The steerable nose leg of an indoor drone is a 4 mm carbon tube that turns in a bearing block 15 mm long. A steering arm stops it sliding one way; this part stops it sliding the other way, and turns with the leg. Measure along the leg from the block's middle: the block's face is at 7.5 mm, and the next fitting on the leg starts at 20.7 mm. From 10 mm outwards a flat fin runs alongside, its face 3.5 mm from the leg's axis; it turns with the leg too.

The part holds up the leg, fin and wheel, about 10 g, or 0.3 N in a 3 g manoeuvre. It must not drag on the block. We need two per year.

A plain ring glued to the tube is enough for 0.3 N. It is printed in ABS on end, and the bore is drilled to 4.1 mm, which leaves a thin, even glue gap on the 4 mm tube.

The fin sets the outside diameter. Its face is 3.5 mm from the axis, and a 6.5 mm ring reaches 3.25 mm, so it clears by 0.25 mm with a wall of 1.2 mm. The length is 4 mm. That gives π × 4 × 4 = 50 mm² of glue, so the joint sees less than 0.01 MPa.

Set 0.1 mm off the block, the ring ends 11.6 mm from the block's middle, well short of the next fitting. Both ends of the bore have a 0.3 mm lead-in, so it starts easily on the tube.

The model, in build123d:

```python
"""Leg collar. z runs outwards along the leg; z = 0 is the end next to the block, 7.6 mm from the block's middle."""

from build123d import *

LEAD_IN = 0.3
LEG_SEAT = 4.1
BOSS_D = 6.5
UP = (Align.CENTER, Align.CENTER, Align.MIN)


def bore(d, low, high, place=Plane.XY):
    """A through hole with a lead-in at each end, in the part that is open."""
    with Locations(place):
        with Locations((0, 0, low)):
            Hole(d / 2)
        with Locations(Pos(0, 0, low), Pos(0, 0, high) * Rot(180, 0, 0)):
            Cone(d / 2 + LEAD_IN, d / 2, LEAD_IN, align=UP, mode=Mode.SUBTRACT)


d = BOSS_D
inside = LEG_SEAT
length = 4

with BuildPart() as ring:
    Cylinder(d / 2, length, align=UP)
    bore(inside, 0, length)

result = ring.part
```
